This lid closes a 4 L collecting bottle of PP and carries three G1/4 fittings: air out, liquid in and a spare. Measured down from the bottle's rim, which is 69 mm inside and 78 mm outside, the neck has an 88 mm thread with two starts of pitch 4 from 38.5 to 52.5 mm, and a 102 mm bead at 63 mm; a silicone ring, 81.6 x 69.4 mm and 1.5 mm thick with a 1.5 mm bead, must be squeezed by 0.5 mm on the rim. Each fitting has 12 mm of thread, an O-ring 13 x 1.5 under its shoulder and an 18 mm nut, 5 mm high, inside the lid, which has to bear full vacuum, about 4 N m from the hand, spent culture liquid and steam at 121 °C, in 3,000 copies a year.

PP bears the steam and expands like the bottle's neck, so the thread keeps its fit.

The top is a shallow dome, 3.5 mm thick. Even reckoned as a flat disc 66.6 mm across, before the ports are cut, it sees 1.275 × 0.1 × (33.3/3.5)² = 12 MPa at full vacuum, against about 30 for PP. The ports raise this locally, which needs a test.

The ports lie 120° apart and 21.6 mm from the axis, which keeps the nuts about 2 mm inside the lid's opening. Each is tilted 8°, square to the dome, so its nut bears all round. A recess 1.2 mm deep squeezes each O-ring by 20%.

The silicone ring snaps into a groove whose floor is 2.5 mm above the rim: 3 mm of rubber less the squeeze. Outside, 24 ribs give the hand its grip.

It is injection moulded on a core that unscrews, so the inside must be round all over. The tilted ports are therefore drilled afterwards in a jig.

The part in build123d (millimetres):

```python
"""Cap. z = 0 is its open lower edge, and z points up; screwed home, the bottle's rim lies at z = 57.5."""

from build123d import *

CUT, UP = Mode.SUBTRACT, (Align.CENTER, Align.CENTER, Align.MIN)
G14_HOLE = 13.5
SEAT_D, SEAT_H = 16.8, 1.2                                  # recess of an O-ring 13 x 1.5 under a shoulder
NECK_THREAD = (88, 4)
CAP_D = 100
CAP_TOP_D = 87
CAP_WALL = 3.5
CAP_SKIRT, CAP_EDGE, CAP_H, CROWN_R, CAP_RIBS = 41, 63.5, 69, 155, 24
CAP_LEDGE, CAP_BORE, CAP_LEAD_IN, CAP_THREAD = CAP_EDGE - CAP_WALL, 80, 3, 37
SEAL_D, SEAL_T, SEAL_BORE, LEDGE_BORE, LIP_H = 81.6, 1.5, 69.4, 66.6, 1.4
PORT_TILT = 8
LAND_D = 21
LAND_T = 4
NUB_R, NUB_D, NUB_H, NUB_SPREAD = 39.5, 4.2, 5, 7.25


def turned(*points, mode=Mode.ADD):
    """Revolves the outline (radius, height) about Z; a third number rounds that corner."""
    with BuildSketch(Plane.XZ) as outline:
        Polygon(*[p[:2] for p in points], align=None)
        for p in points:
            if len(p) > 2:
                fillet(outline.vertices().sort_by_distance((p[0], p[1], 0))[0], p[2])
    return revolve(outline.sketch, Axis.Z, mode=mode)


PORTS = [Rot(0, 0, 120 * i) * Pos(0, 0, CAP_H - CROWN_R) * Rot(0, PORT_TILT, 0) * Pos(0, 0, CROWN_R + 0.3) for i in range(3)]
drilled = True

with BuildPart() as cap:
    skirt, top, thread, bore = CAP_D / 2 - 2, CAP_TOP_D / 2, NECK_THREAD[0] / 2, CAP_BORE / 2
    turned((0, 0), (CAP_D / 2 + 0.2, 0, 0.6), (CAP_D / 2 + 0.1, 3.5), (skirt, 3.5), (skirt - 0.6, CAP_SKIRT, 1.5), (top + 0.4, CAP_SKIRT + 2.5, 1.5),
           (top, CAP_EDGE, 1), (0, CAP_EDGE))
    with BuildPart(mode=Mode.PRIVATE) as crown:
        with BuildSketch(Plane.XZ):
            with Locations((0, CAP_H - CROWN_R)):
                Circle(CROWN_R)
            with Locations((0, CAP_EDGE - 1)):
                Rectangle(top - 2, 10, align=Align.MIN, mode=Mode.INTERSECT)
        revolve()
    add(crown.part)
    with BuildPart(mode=Mode.PRIVATE) as rib:
        turned((0, 2), (2.7, 2), (2.25, CAP_SKIRT - 0.5, 2), (0, CAP_SKIRT - 0.5))
    with PolarLocations(skirt - 0.8, CAP_RIBS, 7.5):
        add(rib.part)
    with BuildPart(mode=Mode.PRIVATE) as nub:
        turned((0, -1), (NUB_D / 2, -1), (NUB_D / 2 - 0.15, NUB_H, 1.8), (0, NUB_H))
    for side in (-1, 1):
        with Locations((0, 0, CAP_EDGE + 0.4)), PolarLocations(NUB_R, 6, side * NUB_SPREAD):
            add(nub.part)
    turned((0, 0), (thread + 0.7, 0), (thread + 0.5, CAP_LEAD_IN - 0.5), (thread, CAP_LEAD_IN), (thread, CAP_THREAD), (bore + 0.3, CAP_SKIRT),
           (bore, CAP_LEDGE - SEAL_T - 0.8), (SEAL_D / 2, CAP_LEDGE - SEAL_T), (SEAL_D / 2, CAP_LEDGE),
           (SEAL_BORE / 2 - 0.1, CAP_LEDGE), (SEAL_BORE / 2 - 0.2, CAP_LEDGE - LIP_H), (0, CAP_LEDGE - LIP_H), mode=CUT)
    with BuildSketch(Plane.XZ):                         # the inside is round all over, so that its core can unscrew
        with Locations((0, CAP_H - CROWN_R)):
            Circle(CROWN_R - CAP_WALL)
        Rectangle(LEDGE_BORE / 2, CAP_H, align=Align.MIN, mode=Mode.INTERSECT)
    revolve(mode=CUT)
    with Locations(*PORTS):                             # a land for each fitting, and the recess for its O-ring
        with Locations((0, 0, -1.5)):
            Cone(LAND_D / 2 + 0.5, LAND_D / 2, 1.5, align=UP)
        with Locations((0, 0, -SEAT_H)):
            Cone(SEAT_D / 2 - 0.05, SEAT_D / 2 + 0.2, SEAT_H, align=UP, mode=CUT)
        if drilled:
            Cylinder(G14_HOLE / 2, 4 * LAND_T, mode=CUT)

result = cap.part
```
